- Strengthens a stacker's fork where it passes through the carriage plate. Two work in each fork, one along each side.
- Datum: the plate's fork-side face, at floor level. The plate is 15 mm thick.
- The fork's deck has its underside at 85 mm; the fork's lower edge is at 30 mm.
- Through the plate also pass the deck, there 119 x 5 mm, and two 10 x 44 mm liner bars standing on the 30 mm level.
- Behind the plate, a closed 50 x 150 x 6 steel tube lies against it, from 100 to 250 mm high, and must be joined to both bars by welding.
- Sideways, each bar has 20 mm between a liner and the support leg inside the fork. From 460 mm out, the leg widens and leaves only 5 mm.
- Behind the plate, a fixed tube starts 82 mm from the datum.
- Load: 4.1 kN m per fork, 500,000 times.
- 800 a year.

Without help, the deck and liners see about 250 MPa where they cross the plate. With two bars, 15 mm thick and 55 high, the section grows to about 33,700 mm³ and the stress falls to 122 MPa. 15 mm also leaves 5 mm to the leg.

At the toe of the weld to the plate, the stress peaks at about 180 MPa. As welded (FAT 100), that bears only some 340,000 loads, so the toe must be ground: at FAT 125 it bears about 670,000, against the 500,000 needed.

The bar is an L. Its long limb lies under the deck and ends 445 mm out, 15 mm short of the wider part of the leg. Over its last 220 mm it tapers from 55 to 20 mm, so that the fork's stiffness doesn't drop at one spot. The upright limb rises behind the plate to 260 mm, 10 above the tube, which leaves a land for the weld. It is 60 mm deep and stays 7 mm clear of the fixed tube.

The inside corner, where the moment turns upward, has a 12 mm radius. A 16 mm hole vents the closed tube while it is welded. Laser-cut S355 plate gives the whole L in one piece, with no joint at the corner.

The part in FreeCAD (millimetres):

```python
"""Heel bar. The fork points to -x; the plate's fork-side face lies at x = -200, the floor at z = 0."""

import FreeCAD as App
import Part
from FreeCAD import Vector

HEEL_X = -200
CARRIAGE_T = 15
FORK_TOP = 90
FORK_DEPTH = 60
FORK_T = 5
FORK_Z0 = FORK_TOP - FORK_DEPTH
DECK_Z = FORK_TOP - FORK_T
HEEL_T, HEEL_END_X, HEEL_FRONT_X, HEEL_R = 15, -645, -125, 12
HEEL_BOX = (50, 150)
HEEL_BOX_Z = 100
WELD_LAND = 10
HEEL_BOX_TOP = HEEL_BOX_Z + HEEL_BOX[1]


def edges_at(shape, points):
    """The edges across the bar's thickness at the given (x, z) corners."""
    return [e for e in shape.Edges
            if any(e.CenterOfMass.distanceToPoint(Vector(x, 0, z)) < 0.001 for x, z in points)]


x0, top = HEEL_X + CARRIAGE_T, HEEL_BOX_TOP + WELD_LAND
points = [(HEEL_END_X, DECK_Z - 20), (HEEL_END_X + 220, FORK_Z0), (HEEL_FRONT_X, FORK_Z0), (HEEL_FRONT_X, top), (x0, top), (x0, DECK_Z), (HEEL_END_X, DECK_Z)]
outline = Part.makePolygon([Vector(x, -HEEL_T / 2, z) for x, z in points + points[:1]])
part = Part.Face(outline).extrude(Vector(0, HEEL_T, 0))
part = part.makeFillet(15, edges_at(part, [(HEEL_FRONT_X, FORK_Z0), (HEEL_FRONT_X, top)]))
part = part.makeFillet(HEEL_R, edges_at(part, [(x0, DECK_Z)]))

# vents the heel box while it is welded
vent = Part.makeCylinder(16 / 2, 2 * HEEL_T, Vector(x0 + HEEL_BOX[0] / 2, -HEEL_T, HEEL_BOX_TOP - 25), Vector(0, 1, 0))

result = part.cut(vent)
Part.show(result)
```
